- Job: hold a rotary shaft seal over the upper bearing of a swivelling column, and keep oil mist and dust out.
- Datum: top face of the bearing housing, z = 0, on the shaft axis.
- Housing: face 76 mm across, bore 55 mm, six M5 threads 10 mm deep at 32.75 mm radius.
- Seal: 35 x 52 x 7 mm, running on a 35 mm shaft collar.
- Bearing below: outer ring ends at z = -5; inner ring, 42 mm across, ends at z = -1 and turns.
- Above: a foot turns with the shaft at z = 16. Screw heads must clear it.
- Load: the seal's press force only.
- Quantity: 300 a year.

The cap carries almost no load, so what matters is that the seal sits true to the shaft. It is turned from 6061 tube, which saves drilling out the middle.

A 54.9 mm spigot, 1.5 mm long, centres it in the bearing bore and ends 3.5 mm above the outer ring. The seal presses 7 mm deep into a 52 mm seat and rests on a shoulder. Below that the 46 mm bore clears the turning inner ring by 2 mm all round.

The flange is 8 mm thick. With 5 mm screw heads on top it reaches z = 13, which leaves 3 mm under the foot. The six holes are drilled in a jig.

CAD program (OpenSCAD, mm):

```openscad
// Seal cap.

$fn = 180;

CLEARANCE_5 = 5.5;  // ISO 273 medium
LEAD_IN = 0.5;  // chamfer at the mouth of a seat
BOSS_D = 76;
BEARING_OD = 55;
SEAL_OD = 52;
SEAL_WIDE = 7;
CAP_THICK = 8;
CAP_SPIGOT = 1.5;
CAP_CIRCLE = 32.75;
CAP_SCREWS = 6;

eps = 0.01;

// A cylinder standing on z = 0, chamfered at its far end.
module boss(d, length) {
    rotate_extrude()
        polygon([
            [0, 0],
            [d / 2, 0],
            [d / 2, length - LEAD_IN],
            [d / 2 - LEAD_IN, length],
            [0, length]
        ]);
}

// A flat-bottomed or through hole, down from z = 0.
module bore(d, depth, lead_in = 0) {
    translate([0, 0, -depth])
        cylinder(d = d, h = depth + eps);
    if (lead_in > 0)
        translate([0, 0, -lead_in])
            cylinder(r1 = d / 2, r2 = d / 2 + lead_in + eps, h = lead_in + eps);
}

module ring_of(radius, count, start = 0) {
    for (i = [0 : count - 1])
        rotate([0, 0, start + 360 * i / count])
            translate([radius, 0, 0])
                children();
}

module cap() {
    difference() {
        union() {
            boss(BOSS_D, CAP_THICK);
            translate([0, 0, eps])
                mirror([0, 0, 1])
                    boss(BEARING_OD - 0.1, CAP_SPIGOT + eps);
        }
        translate([0, 0, CAP_THICK]) {
            bore(SEAL_OD - 6, CAP_THICK + CAP_SPIGOT + eps);
            bore(SEAL_OD, SEAL_WIDE, LEAD_IN);
            ring_of(CAP_CIRCLE, CAP_SCREWS)
                bore(CLEARANCE_5, CAP_THICK + eps);
        }
    }
}

cap();
```
